On top of a motor a small connector housing turns by hand through 270 degrees, and this part is its fixed bearing. Heights count from the motor's pad, which has a 20 mm opening and four M3 screws on a 23 mm square. The housing's neck hangs in from above. It is 18.95 mm across down to height 8.8 and 17.95 below, with an O-ring at 4 (1.5 cord on a 15.6 groove), a groove for a dog-point M3 screw at 8.8 and a waved friction band for a 19 mm bore at 13.4. Its 21.6 mm shoulder rests at 16.5 and its underside is at 20.5. A tooth on it, 54 degrees wide and out to radius 14.8, hangs down to 17.3 and needs end stops good for 8 Nm. Coolant must stay out. We make 5,000 a year.

The stop, collar and flange come out of one die in A380, and the bore is then turned. Of the full circle, 270 degrees of swing and 54 of tooth leave 36 for the stop. It is a rib up the collar's side that ends at 20.2. It meets the tooth over 2.9 x 2.9 mm, so 8 Nm at radius 13.35 presses it with about 70 MPa. The same rib gives the set screw's hole its depth.

That hole could cut the O-ring on its way in. So the bore is 19 mm at the hole, wider than the ring's free 18.6, and narrows to 18 on a ramp between 7.2 and 5.8. Below the ramp the cord is squeezed by 20%. Underneath, a recess 25.2 across and 1.2 deep takes a second O-ring round the pad's opening.

The part in CadQuery (millimetres):

```python
"""Swivel base."""

import math
import cadquery as cq

STOCK = 0.5  # machining stock on die castings
DRAFT_IN = 2
DRAFT_PIN = 3
NOSE_R = 0.4  # the turning tool's nose, in inside corners
SIGNAL_BASE = 30
SIGNAL_SCREWS = 23
SWIVEL_D = 18
SWIVEL_COLLAR_D, SWIVEL_H, SWIVEL_FLANGE_T = 24, 16.5, 4
MOUTH_D, MOUTH_RAMP = 19, (5.8, 7.2)  # the O-ring passes the set screw's hole untouched, and is squeezed on the ramp below it
KEEP_GROOVE_Z = 8.8
ROOT_D, ROOT_H = 21.6, 4  # the root of the neck rides on the collar
STOP_R, STOP_ANGLE, STOP_ARC = (11.9, 14.8), 180, 36  # the base's stop: 8 N m presses its flank with 70 MPa
BASE_RECESS_D, BASE_RECESS = 25.2, 1.2


def tan(degrees):
    return math.tan(math.radians(degrees))


def turned(point, degrees):
    c, s = math.cos(math.radians(degrees)), math.sin(math.radians(degrees))
    return (point[0] * c - point[1] * s, point[0] * s + point[1] * c)


# The flange's draft starts at the cast underside, STOCK below the machined one
inset = STOCK * tan(DRAFT_PIN)
side = SIGNAL_BASE - 2 * inset
flange = (
    cq.Workplane("XY")
    .placeSketch(cq.Sketch().rect(side, side).vertices().fillet(3.5 - inset))
    .extrude(SWIVEL_FLANGE_T, taper=DRAFT_PIN)
)

r = SWIVEL_COLLAR_D / 2
collar = (
    cq.Workplane("XZ")
    .polyline([(0, 1), (r + 1.5, 1), (r + 1.5, SWIVEL_FLANGE_T), (r + 0.3, SWIVEL_FLANGE_T), (r, SWIVEL_H + STOCK), (0, SWIVEL_H + STOCK)])
    .close()
    .revolve(360, (0, 0, 0), (0, 1, 0))
    .edges(cq.selectors.RadiusNthSelector(1))
    .fillet(0.8)
)

# A rib takes the set screw, and rises past the collar as the swivel's stop
flanks = [turned((STOP_R[k], 0), STOP_ANGLE + side * STOP_ARC / 2) for k, side in ((0, -1), (1, -1), (1, 1), (0, 1))]
rib_z = SWIVEL_FLANGE_T - 1
rib_h = SWIVEL_H + ROOT_H - 0.3 - rib_z
rib = (
    cq.Workplane("XY", origin=(0, 0, rib_z))
    .polyline(flanks)
    .close()
    .offset2D(rib_h * tan(DRAFT_IN), "intersection")
    .extrude(rib_h, taper=DRAFT_IN)
)

bore_r, mouth, seat = SWIVEL_D / 2, MOUTH_D / 2, ROOT_D / 2 + 0.3
swivel_bore = (
    cq.Workplane("XZ")
    .lineTo(BASE_RECESS_D / 2, 0)
    .lineTo(BASE_RECESS_D / 2, BASE_RECESS)
    .lineTo(bore_r, BASE_RECESS)
    .lineTo(bore_r, MOUTH_RAMP[0])
    .lineTo(mouth, MOUTH_RAMP[1])
    .lineTo(mouth, SWIVEL_H - 0.8)
    .lineTo(mouth + 0.3, SWIVEL_H)
    .lineTo(seat - NOSE_R / 2, SWIVEL_H)
    .tangentArcPoint((seat, SWIVEL_H + NOSE_R / 2), relative=False)
    .lineTo(seat, SWIVEL_H + 1)
    .lineTo(0, SWIVEL_H + 1)
    .close()
    .revolve(360, (0, 0, 0), (0, 1, 0))
)

screws = (
    cq.Workplane("XY", origin=(0, 0, -1))
    .rarray(SIGNAL_SCREWS, SIGNAL_SCREWS, 2, 2)
    .circle(3.4 / 2)
    .extrude(SWIVEL_FLANGE_T + 2)
)

# The set screw's axis runs from the swivel's out through the stop
toward_stop = cq.Plane(origin=(0, 0, KEEP_GROOVE_Z), xDir=(0, 0, 1), normal=(*turned((1, 0), STOP_ANGLE), 0))
set_screw = cq.Workplane(toward_stop).circle(3 / 2).extrude(SIGNAL_BASE)

result = flange.union(collar).union(rib).cut(swivel_bore).cut(screws).cut(set_screw)
```
